The front half of a round 3.5 kg floor robot, driving at 0.3 m/s, needs a moving skin that gives back 3.5 mm and works two switches; 50,000 are needed a year. From the robot's upright axis and the floor, it covers a fixed wall of radius 147 mm (145.1 mm at its back, near the top) and continues a flank of radius 159.5 mm that leans in 2°, from a strip at 21.5 mm (six 2.2 mm screws on radius 154.3 mm, at 24.3, 52.6 and 86.1° each side) up to 78 mm. Its top rides between ledges at 71.9 and 74.2 mm, on a 4 mm peg 140.6 mm ahead, and must clear two 5.8 mm posts 54.6 mm aside and 128.5 mm ahead; 6 mm springs push from 121 mm ahead, 70 mm aside and 27 mm up, lever switches stand at 38° each side on radius 137.5 mm, 28 to 34 mm up, and a 77.8 × 36.8 mm pane sits in front, centred 50.5 mm up.

This skin takes every knock, so it is PC-ABS, 2.6 mm thick, injection moulded. A shallow scoop round the window thins it, down to 1.4 mm above and below the pane. A 1.8 mm flange at the top slides between the two ledges. A fork in it, 4.3 mm wide, straddles the peg, so the bumper can move straight back or swing, and a knock from the side works one switch.

The switches mustn't be the stop. Ribs behind the wall land on the fixed wall instead: the pair at 19° has a gap of 3.3 mm, which closes at 3.5 mm of straight travel (3.5 × cos 19°). Each switch finger is a rib, 2.2 mm thick at the top and 1.3 mm at its foot, cut free of the wall over its lower part, so it yields like a tongue if the switch bottoms first.

Pegs 4 mm thick centre the springs, and six bosses take the strip's screws. The window and its scoop need a slide from the front, and the spring seats and bosses need cores from behind.

The part in CadQuery (millimetres):

```python
"""Bumper."""

from math import cos, hypot, radians, sin, tan
import cadquery as cq

DRAFT = 0.6
BIG, SMALL = 2.9, 2.2  # thread-forming screws
PILOT = {BIG: 2.3, SMALL: 1.75}
BOSS = {BIG: 5.6, SMALL: 4.3}
SWITCH_HOLES_Y = 1.7
LEVER_PRESSED = 5.3
BODY_R = 160
FRONT_R = 147
RIM = 19
DECK = 78
LEAN = 2.0  # degrees by which the side wall leans in
SHELL_SCREWS = [(54.6, -128.5), (76.3, -60), (148, 21.7), (124.7, 82)]
BUMPER_WALL, BUMPER_FOOT, BUMPER_TRAVEL, FLANGE_R, FLANGE_Z = 2.6, 21.5, 3.5, 143, 72.2
BUMPER_END = [(140, -6.5), (165, 9.8)]
STRIP_SCREW_R = 154.3
STRIP_SCREWS = [24.3, 52.6, 86.1]
STRIP_BOSS = (BUMPER_FOOT + 0.5, BUMPER_FOOT + 7.4)
WINDOW_W, WINDOW_Z0, WINDOW_Z1, WINDOW_CORNER, SCOOP, SCOOP_SHIFT = 78, 32, 69, 4, 1.2, 20
BUMP_SPRING_X = 70
BUMP_SPRING_Z = 27.1
BUMP_SPRING_Y = -137
BUMP_SWITCH_AT, BUMP_SWITCH_R, BUMP_SWITCH_Z = 38, 137.5, 28
GUIDE_Y, GUIDE_D, KEEPER_AT = -140.6, 4, 17.5  # the bumper slides back on a peg, and swings about it by 3.2 at its ends; two keepers centre it again
BUFFERS = [(19, 3.3), (45, 3), (72, 3.35)]  # ribs that land on the front wall: angle and gap
BUMP_FINGER_R = BUMP_SWITCH_R - SWITCH_HOLES_Y + LEVER_PRESSED + BUMPER_TRAVEL * cos(radians(BUMP_SWITCH_AT))
TONGUE_TIP, TONGUE_ROOT, TONGUE_TOP = 4, 8, 56  # each finger hangs free of the wall as a spring tongue, so that the buffers and the strip take a knock, not the switch


def polar(r, angle):
    """The point at radius r, so many degrees from the nose toward the left."""
    return r * sin(radians(angle)), -r * cos(radians(angle))


def both(points):
    return [(s * x, y) for x, y in points for s in (1, -1)]


def side_r(r, z):
    """The radius at height z of a side wall that has radius r at its lower edge."""
    return r - (z - RIM) * tan(radians(LEAN))


def rect(x0, x1, y0, y1, offset=0, on="XY"):
    """A rectangle between two corners, ready to extrude."""
    return (
        cq.Workplane(on)
        .workplane(offset=offset)
        .center((x0 + x1) / 2, (y0 + y1) / 2)
        .rect(abs(x1 - x0), abs(y1 - y0))
    )


def paired(tool, *angles):
    """Copies of a tool that stands at the nose, turned to these angles on both sides."""
    return cq.Workplane().newObject(
        [tool.val().moved(cq.Location((0, 0, 0), (0, 0, 1), s * a)) for a in angles for s in (1, -1)]
    )


def bumper_plan():
    """The space in front of the bumper's ends, which lean forward by 1.2 degrees."""
    points = [(-165, -170), (165, -170), *BUMPER_END[::-1], *[(-x, y) for x, y in BUMPER_END]]
    (x0, y0), (x1, y1) = BUMPER_END
    height = DECK + 1 - RIM
    shift = height * tan(radians(1.2)) * hypot(x1 - x0, y1 - y0) / (x1 - x0)
    outline = cq.Wire.makePolygon([cq.Vector(x, y, RIM) for x, y in points], close=True)
    return cq.Workplane(obj=cq.Solid.extrudeLinear(outline, [], cq.Vector(0, -shift, height)))


def bumper_finger():
    """The rib that works a bump switch, as it would stand at the nose."""
    foot, wall = BUMP_SWITCH_Z + 1, lambda z: side_r(BODY_R - BUMPER_WALL + 0.1, z)
    tip, root = BUMP_FINGER_R + TONGUE_TIP, BUMP_FINGER_R + TONGUE_ROOT
    gap = wall(TONGUE_TOP) - root
    relief = (
        cq.Workplane("YZ")
        .moveTo(-tip, foot)
        .lineTo(-root, TONGUE_TOP)
        .threePointArc((-root - gap / 2, TONGUE_TOP + 0.4 * gap), (-wall(TONGUE_TOP), TONGUE_TOP))
        .lineTo(-wall(foot) - 1, foot)
        .close()
        .extrude(2, both=True)
    )
    rib = rect(-1.1, 1.1, -157.6, 0.45 - BUMP_FINGER_R, FLANGE_Z).extrude(foot - FLANGE_Z, taper=DRAFT)
    return rib.cut(relief)


inner = BODY_R - BUMPER_WALL
scoop = lambda z: side_r(BODY_R, z) - SCOOP + SCOOP_SHIFT

part = (
    cq.Workplane("XZ")
    .moveTo(side_r(inner, BUMPER_FOOT), BUMPER_FOOT)
    .lineTo(side_r(BODY_R, BUMPER_FOOT), BUMPER_FOOT)
    .lineTo(side_r(BODY_R, DECK - 1), DECK - 1)
    .threePointArc((157.7, DECK - 0.3), (157, DECK))
    .lineTo(155, DECK)
    .threePointArc((153.3, 75.2), (150, 74))
    .lineTo(FLANGE_R, 74)
    .lineTo(FLANGE_R, FLANGE_Z)
    .lineTo(side_r(inner, FLANGE_Z), FLANGE_Z)
    .close()
    .revolve(360, (0, 0), (0, 1))
    .intersect(bumper_plan())
)
part = part.cut(
    cq.Workplane("XZ", origin=(0, SCOOP_SHIFT, 0))
    .polyline([(scoop(24) + 1.5, 24), (scoop(30), 30), (scoop(70), 70), (scoop(74.5) + 1.5, 74.5), (200, 74.5), (200, 24)])
    .close()
    .revolve(360, (0, 0), (0, 1))
)
part = part.cut(
    rect(-WINDOW_W / 2, WINDOW_W / 2, WINDOW_Z0, WINDOW_Z1, 145, "XZ").extrude(20).edges("|Y").fillet(WINDOW_CORNER)
)
part = part.cut(
    cq.Workplane("XZ", origin=(0, -6, 0))
    .polyline([(s * side_r(inner + 0.06, z), z) for s, z in ((1, RIM), (1, FLANGE_Z), (-1, FLANGE_Z), (-1, RIM))])
    .close()
    .extrude(-18)
)  # the tips run straight inside

# behind the wall: reliefs for two posts, the fork for the peg, keepers, buffers, switch fingers, spring seats and screw bosses
for x, y in both(SHELL_SCREWS[:1]):
    part = part.cut(
        rect(x - 4.4, x + 4.4, y - 3.9 - BUMPER_TRAVEL, y + 6, FLANGE_Z).extrude(75 - FLANGE_Z).edges("|Z").fillet(3)
    )

part = part.union(
    rect(-6, 6, -FLANGE_R - 2, GUIDE_Y + GUIDE_D / 2, FLANGE_Z).extrude(74 - FLANGE_Z).edges("|Z").fillet(1)
)
part = part.cut(
    rect(-GUIDE_D / 2 - 0.15, GUIDE_D / 2 + 0.15, GUIDE_Y - GUIDE_D / 2 - BUMPER_TRAVEL - 0.4, GUIDE_Y + 5, FLANGE_Z)
    .extrude(74 - FLANGE_Z)
    .edges("|Z")
    .fillet(1.5)
)

keeper = (
    cq.Workplane("XY", origin=(0, 0, FLANGE_Z + 1))
    .moveTo(*polar(142.7, -2))
    .lineTo(*polar(145.05, -2))
    .threePointArc(polar(145.05, 0), polar(145.05, 2))
    .lineTo(*polar(142.7, 2))
    .threePointArc(polar(142.7, 0), polar(142.7, -2))
    .close()
    .extrude(-7, taper=DRAFT)
)
part = part.union(paired(keeper, KEEPER_AT))

for angle, gap in BUFFERS:
    buffer = rect(-0.8, 0.8, -156.5, 0.45 - FRONT_R - gap, FLANGE_Z).extrude(-8, taper=DRAFT)
    part = part.union(paired(buffer, angle))

part = part.union(paired(bumper_finger(), BUMP_SWITCH_AT))

for s in (1, -1):
    seat_z = BUMP_SPRING_Z - 2.7, BUMP_SPRING_Z + 3.4
    seat = rect(s * (BUMP_SPRING_X - 3.4), s * (BUMP_SPRING_X + 3.4), *seat_z, -BUMP_SPRING_Y, "XZ").extrude(2.4)
    web = rect(s * (BUMP_SPRING_X - 3.4), s * (BUMP_SPRING_X - 1.6), *seat_z, -BUMP_SPRING_Y, "XZ").extrude(143.4 + BUMP_SPRING_Y)
    peg = (
        cq.Workplane("XZ", origin=(s * BUMP_SPRING_X, BUMP_SPRING_Y, BUMP_SPRING_Z))
        .circle(2)
        .extrude(-4.5, taper=1)
    )
    part = part.union(seat).union(web).union(peg)

boss_r = BOSS[SMALL] / 2
boss = (
    cq.Workplane("XY", origin=(0, 0, STRIP_BOSS[0]))
    .moveTo(-boss_r, -157.8)
    .lineTo(boss_r, -157.8)
    .lineTo(boss_r, -STRIP_SCREW_R)
    .threePointArc((0, boss_r - STRIP_SCREW_R), (-boss_r, -STRIP_SCREW_R))
    .close()
    .extrude(STRIP_BOSS[1] - STRIP_BOSS[0], taper=DRAFT)
)
part = part.union(paired(boss, *STRIP_SCREWS))
part = part.cut(
    cq.Workplane("XY", origin=(0, 0, BUMPER_FOOT))
    .pushPoints(both([polar(STRIP_SCREW_R, a) for a in STRIP_SCREWS]))
    .circle(PILOT[SMALL] / 2)
    .extrude(STRIP_BOSS[1] - 0.9 - BUMPER_FOOT)
)

result = part
```
